- Job: the catch wheel of a robot joint's holding brake, on the motor shaft ahead of a 101:1 gear.
- A pin rises beside it when power fails. A joint at rest must be caught within 1°.
- Datum: the shaft's axis and this part's lower face.
- Hub: round seat, 28 mm across.
- Friction facings: 28 mm inside and 36 mm outside, one on each face, pressed with 140 N. The part slips between them at 1.35 to 1.80 Nm.
- Pin: head 9 mm across, centred 43 mm from the axis. Its top rests 0.8 mm below the datum and rises 2.5 mm.
- Release rod: 2 mm thick, centred 41.5 mm from the axis. It stands on the pin's head and passes this part's height, so its near side is 40.5 mm from the axis.
- Fixed posts start 44 mm from the axis.
- The pin may strike at 3,030 rpm, so low inertia and some spring help.
- Dry and free of grease; 1,500 a year.

How many arms? One degree at the joint is 101° at the motor. Three arms would be 120° apart, so there are four, 90° apart, which catch a joint at rest within 0.9°. More would shorten the gap that the pin has to rise into, under 5 ms at full speed. At that speed the pin stops the star, but the joint runs on while the star slips. The motor's rotor and the gear's wave generator hold about 10 J, and a load of 5 kg at 0.8 m from the joint another 16 J. At the weakest slip, 26 / 1.35 = 19 rad at the motor is 11° at the joint; the arm's own swing and weight add to that.

The star is laser cut from 2 mm spring steel, so it needs no forming. It reaches 39.9 mm from the axis. That laps the pin's head by 1.4 mm and clears the release rod by 0.6 mm and the posts by 4 mm.

Each spoke tapers from 7.5 to 2 mm. At 1.80 Nm the pin pushes with 1.80 / 0.039 = 46 N, and bending stress stays between about 50 and 63 MPa over most of the spoke. So the whole length springs when the pin strikes, and little mass sits at the tip.

The 46 N is only the steady push while the star slips. The blow at 3,030 rpm is far harder: the star itself then holds 0.36 J, and if the struck spoke took it all, it would see about 1,300 N and 1,700 MPa. Hardened spring strip yields at about that or below, so a spoke may stay bent. The strip must be hardened and tempered to a tensile strength of at least 1,700 MPa. That guards against breaking, but such strip yields at about 1,500 MPa, so the hardest blow may still bend a spoke. A star must be tried at full speed before the series is cut, and its spokes checked for cracks and bending.

The central disc ends 1 mm outside the facings, which keeps it light and the spokes long. Root fillets are 4 mm. The bore has 0.1 mm a side on the hub, so the star can slip freely.

The part in FreeCAD (millimetres):

```python
"""Large brake star."""

import FreeCAD as App
import Part
from FreeCAD import Vector
from math import hypot


class Large:
    """Base, shoulder and elbow."""

    hub_r, star_r = 14, 40
    spoke_r, spoke_tip = 18, 2  # where the star's spokes start, and how wide they end


CUT_PLAY = 0.1  # a side, in the laser-cut bores on the brake hub
STAR_T, SPOKE_ROOT, SPOKES = 2, 7.5, 4  # tapered spokes spring along their whole length when they meet the pin

s = Large

spoke = Part.Face(Part.makePolygon([
    Vector(s.spoke_r, -SPOKE_ROOT / 2, 0),
    Vector(s.star_r, -s.spoke_tip / 2, 0),
    Vector(s.star_r, s.spoke_tip / 2, 0),
    Vector(s.spoke_r, SPOKE_ROOT / 2, 0),
    Vector(s.spoke_r, -SPOKE_ROOT / 2, 0),
])).extrude(Vector(0, 0, STAR_T))
spokes = [spoke.rotated(Vector(0, 0, 0), Vector(0, 0, 1), i * 360 / SPOKES) for i in range(SPOKES)]

piece = Part.makeCylinder(s.spoke_r + 1, STAR_T).multiFuse(spokes).removeSplitter()

# upright edges where the spokes meet the middle
corners = [
    e for e in piece.Edges
    if abs(e.CenterOfMass.z - STAR_T / 2) < 0.01
    and hypot(e.CenterOfMass.x, e.CenterOfMass.y) < s.star_r - 1
]
piece = piece.Solids[0].makeFillet(4, corners)

piece = piece.common(Part.makeCylinder(s.star_r - 0.1, STAR_T))
piece = piece.cut(Part.makeCylinder(s.hub_r + CUT_PLAY, STAR_T))

result = piece.removeSplitter()
Part.show(result)
```
